Depths run inward from the output face.
- Turns a robot arm: 110 mm spigot, 3 mm long; about each of three directions, M16 on 145 mm at ±11°, M8 on 180 mm at 0, ±20, ±30°.
- Three cranks, 52.5 mm out, midway between those directions: gears 78.5 mm across at 5 to 14 mm; 50 mm bearing cups at 23.75 to 38.75 mm, with 1 mm shim and 2 mm circlip behind.
- Main bearing, 180 mm bore, at 26 to 44 mm, with a 2 mm shim behind. Seal lip on 204 mm.
- Two discs, at 44 to 76 mm, orbit by 2 mm. Their three openings have sides 31 mm from the crank radii, outer radius 82 mm, corners 11 mm.
- Support flange at 77 mm: M14 x 35 screws on 132 mm at ±16°, 12 mm taper pins on 108 mm at 0°.
- Input shank 42 mm.
- 7,840 N m in an emergency stop, half through the support flange. Tilt 3,920 N m.
- 5,000 a year.

The torque must pass through the discs' openings to the far flange. Casting three posts onto this flange, in ductile iron, avoids a second bolted joint. Sand casting suits the deep, uneven shape.

Each post keeps 3 mm from its opening: 2 mm for the orbit and 1 mm spare. The post ends take the M14 threads and the taper holes.

Gear pockets are 88 mm across and 16 mm deep, 4.75 mm clear of the teeth. They leave 5.5 mm of rim under the seal lip. The 46 mm centre bore clears the shank, and a funnel at its inner end leads the input in. Between this bore and the crank bores the wall is 4.5 mm, falling to 3.0 mm at the circlip grooves and 2.5 mm at the funnel's mouth.

The main seat is 180.03 mm, for a tight inner ring, with a wheel run-out at the shoulder. The seats are ground with the support flange pinned on, so both ends of each crank line up. A recess 3.5 mm deep centres the arm.

The part in CadQuery (millimetres):

```python
"""Output flange. z = 0 is the support flange's rear face and the output face looks up at z = 104, so a depth from the output face is 104 - z."""

import math
import cadquery as cq

FACE_Z = 104  # output face
MESH_Z = 44  # between the two discs
LAND_W = 32  # pin land between the main bearings
LAND_Z0, LAND_Z1 = MESH_Z - LAND_W / 2, MESH_Z + LAND_W / 2
EDGE = 0.5  # chamfer of edges and holes
LEAD = 1  # lead-in of seats and pilots
RELIEF_W, RELIEF_H = 3, 0.5  # run-out of the grinding wheel at a main bearing's shoulder
MODULE = 2.5
GEAR_TEETH, PINION_TEETH = 30, 12
CRANKS = 3
CRANK_R = MODULE * (GEAR_TEETH + PINION_TEETH) / 2
CRANK_START = 90
POST_START = CRANK_START - 180 / CRANKS
SPOKE_W, WINDOW_D, WINDOW_CORNER = 62, 164, 11
POST_GAP = 3  # between post and window: the throw, and room for grease
MAIN_BORE = 180
MAIN_W = 18
MAIN_FIT = 0.03
TAPER_D = 50
TAPER_W = 19.25
CUP_FIT = 0.02
RING_T, RING_GROOVE_D, RING_GROOVE_W = 2, 53, 2.15  # DIN 472 for a 50 mm bore
WASHER_T = 1
SHIM_T = 1
MAIN_SHIM_T = 2
CONE_AT = LAND_W / 2 + WASHER_T  # from the middle of the discs to each cone
RING_AT = CONE_AT + TAPER_W + SHIM_T  # and to each bore circlip
RING_GROOVE_AT = RING_AT + RING_T - RING_GROOVE_W
FACE_D = 204  # h7; the driven arm's groove for the 196.44 x 3.53 O-ring ends on this diameter
RECESS_D, RECESS_DEPTH = 110, 3.5  # H7, centres the driven arm; the cranks end 1 under its floor, the gears 1.5
POCKET_D, POCKET_DEPTH = 88, 16
WELL_D = 98
CENTRE_D = 46
FUNNEL_D, FUNNEL_H = 49, 6  # leads the pinion in
BIG_D, BIG_CIRCLE, BIG_ANGLES, BIG_DEPTH, BIG_DRILLED = 16, 145, (-11, 11), 24, 30  # M16
SMALL_D, SMALL_CIRCLE, SMALL_ANGLES, SMALL_DEPTH, SMALL_DRILLED = 8, 180, (-30, -20, 0, 20, 30), 14, 18  # M8
SHOULDER_Z = LAND_Z1 + MAIN_W + MAIN_SHIM_T
UNDER_Z, POST_Z = LAND_Z1 + 1, LAND_Z0 - 1  # the carrier's faces stand clear of the discs
PITCH = {8: 1.25, 10: 1.5, 14: 2, 16: 2}  # ISO 261 coarse
DRILL_POINT = 140
HOLLOW_DEPTH = 10
SCREW_D = 14
SCREW_CIRCLE = 132
SCREW_ANGLES = (-16, 16)
SCREW_DEPTH, SCREW_DRILLED = 27, 33
DOWEL_D, DOWEL_L, DOWEL_TAPER, DOWEL_CIRCLE = 12, 40, 1 / 50, 108  # ISO 8736
DOWEL_TIP, DOWEL_FIT = POST_Z + DOWEL_L / 2, 0.02  # driven 1 mm past first contact
DOWEL_CORE, DOWEL_END, DOWEL_DRILLED = DOWEL_D - 0.2, DOWEL_TIP + 5, DOWEL_TIP + 8  # a pin at its least size seats 3.5 deeper, and as tight


def polar(radius, angle):
    return radius * math.cos(math.radians(angle)), radius * math.sin(math.radians(angle))


def on_lands(circle, angles=(0,)):
    """Places on a circle, at the same angles about the middle of each post."""
    return [polar(circle / 2, POST_START + 360 / CRANKS * k + a) for k in range(CRANKS) for a in angles]


CRANK_AT = [polar(CRANK_R, CRANK_START + 360 / CRANKS * k) for k in range(CRANKS)]
BIG_AT = on_lands(BIG_CIRCLE, BIG_ANGLES)
SMALL_AT = on_lands(SMALL_CIRCLE, SMALL_ANGLES)
SCREW_AT = on_lands(SCREW_CIRCLE, SCREW_ANGLES)
DOWEL_AT = on_lands(DOWEL_CIRCLE)


def turned(points):
    """A solid turned about z, from (radius, z) corners."""
    return cq.Workplane("XZ").polyline(points).close().revolve(360, (0, 0, 0), (0, 1, 0))


def round_tools(places, points):
    """A turned shape, given as (radius, z) from the axis back to the axis, at each place."""
    tool = turned(points).val()
    return cq.Workplane("XY").pushPoints(places).eachpoint(lambda loc: tool.moved(loc))


def blind_hole(d, z, way, depth, drilled, edge=EDGE):
    """The half section of a blind hole that enters the face at z: chamfer, full size, core drill and its point."""
    core = d - PITCH[d]
    point = core / 2 / math.tan(math.radians(DRILL_POINT / 2))
    steps = [(0, 0), (d / 2 + edge, 0), (d / 2, edge), (d / 2, depth), (core / 2, depth), (core / 2, drilled), (0, drilled + point)]
    return [(r, z + way * h) for r, h in steps]


def dowel_bore(z):
    """The radius of a taper pin's hole at that height."""
    return (DOWEL_D - DOWEL_FIT + (DOWEL_TIP - z) * DOWEL_TAPER) / 2


def dowel_hole():
    """The half section of a taper pin's hole, from a hollow's floor through the support flange into a post."""
    mouth, point = dowel_bore(HOLLOW_DEPTH), DOWEL_CORE / 2 / math.tan(math.radians(DRILL_POINT / 2))
    return [(0, HOLLOW_DEPTH), (mouth + EDGE, HOLLOW_DEPTH), (mouth, HOLLOW_DEPTH + EDGE), (dowel_bore(DOWEL_END), DOWEL_END),
            (DOWEL_CORE / 2, DOWEL_END), (DOWEL_CORE / 2, DOWEL_DRILLED), (0, DOWEL_DRILLED + point)]


def sector(spoke, d, corner, z, height):
    """What lies between two neighbouring spokes and inside a circle, about +x, with round corners."""
    apex = spoke / 2 / math.sin(math.pi / CRANKS)
    spread = 180 / CRANKS - math.degrees(math.asin(spoke / d))
    return (
        cq.Workplane("XY", origin=(0, 0, z))
        .moveTo(*polar(d / 2, spread))
        .lineTo(apex, 0)
        .lineTo(*polar(d / 2, -spread))
        .threePointArc((d / 2, 0), polar(d / 2, spread))
        .close()
        .extrude(height)
        .edges("|Z")
        .fillet(corner)
    )


def crank_bore(inner_z, outer_z):
    """The half section of a cup's seat, with its circlip groove, from the face at the discs to the outer face."""
    way, r = math.copysign(1, outer_z - inner_z), (TAPER_D - CUP_FIT) / 2
    near, far = (MESH_Z + way * (RING_GROOVE_AT + w) for w in (0, RING_GROOVE_W))
    return [(0, inner_z), (r + EDGE, inner_z), (r, inner_z + way * EDGE), (r, near), (RING_GROOVE_D / 2, near), (RING_GROOVE_D / 2, far), (r, far),
            (r, outer_z - way * EDGE), (r + EDGE, outer_z), (0, outer_z)]


seat, floor = (MAIN_BORE + MAIN_FIT) / 2, FACE_Z - POCKET_DEPTH
flange = turned([
    (CENTRE_D / 2, UNDER_Z + FUNNEL_H), (FUNNEL_D / 2, UNDER_Z),
    (seat - LEAD, UNDER_Z), (seat, UNDER_Z + LEAD),
    (seat, SHOULDER_Z - RELIEF_W), (seat - RELIEF_H, SHOULDER_Z - RELIEF_W), (seat - RELIEF_H, SHOULDER_Z),
    (FACE_D / 2 - EDGE, SHOULDER_Z), (FACE_D / 2, SHOULDER_Z + EDGE),
    (FACE_D / 2, FACE_Z - LEAD), (FACE_D / 2 - LEAD, FACE_Z),
    (RECESS_D / 2 + EDGE, FACE_Z), (RECESS_D / 2, FACE_Z - EDGE),
    (RECESS_D / 2, FACE_Z - RECESS_DEPTH), (WELL_D / 2, FACE_Z - RECESS_DEPTH), (WELL_D / 2, floor), (CENTRE_D / 2, floor),
])

# posts that reach through the discs
post = sector(SPOKE_W + 2 * POST_GAP, WINDOW_D - 2 * POST_GAP, WINDOW_CORNER - POST_GAP, POST_Z, UNDER_Z - POST_Z)
for k in range(CRANKS):
    flange = flange.union(post.rotate((0, 0, 0), (0, 0, 1), POST_START + 360 / CRANKS * k))

# gear pockets and crank bores
flange = flange.cut(round_tools(CRANK_AT, [
    (0, floor), (POCKET_D / 2, floor), (POCKET_D / 2, FACE_Z - EDGE), (POCKET_D / 2 + EDGE, FACE_Z), (0, FACE_Z),
]))
flange = flange.cut(round_tools(CRANK_AT, crank_bore(UNDER_Z, floor)))

# threads for the driven arm
flange = flange.cut(round_tools(BIG_AT, blind_hole(BIG_D, FACE_Z, -1, BIG_DEPTH, BIG_DRILLED, edge=EDGE / 2)))
flange = flange.cut(round_tools(SMALL_AT, blind_hole(SMALL_D, FACE_Z, -1, SMALL_DEPTH, SMALL_DRILLED, edge=EDGE / 2)))

# threads and taper holes in the posts
flange = flange.cut(round_tools(SCREW_AT, blind_hole(SCREW_D, POST_Z, 1, SCREW_DEPTH, SCREW_DRILLED)))
flange = flange.cut(round_tools(DOWEL_AT, dowel_hole()))

result = flange
```
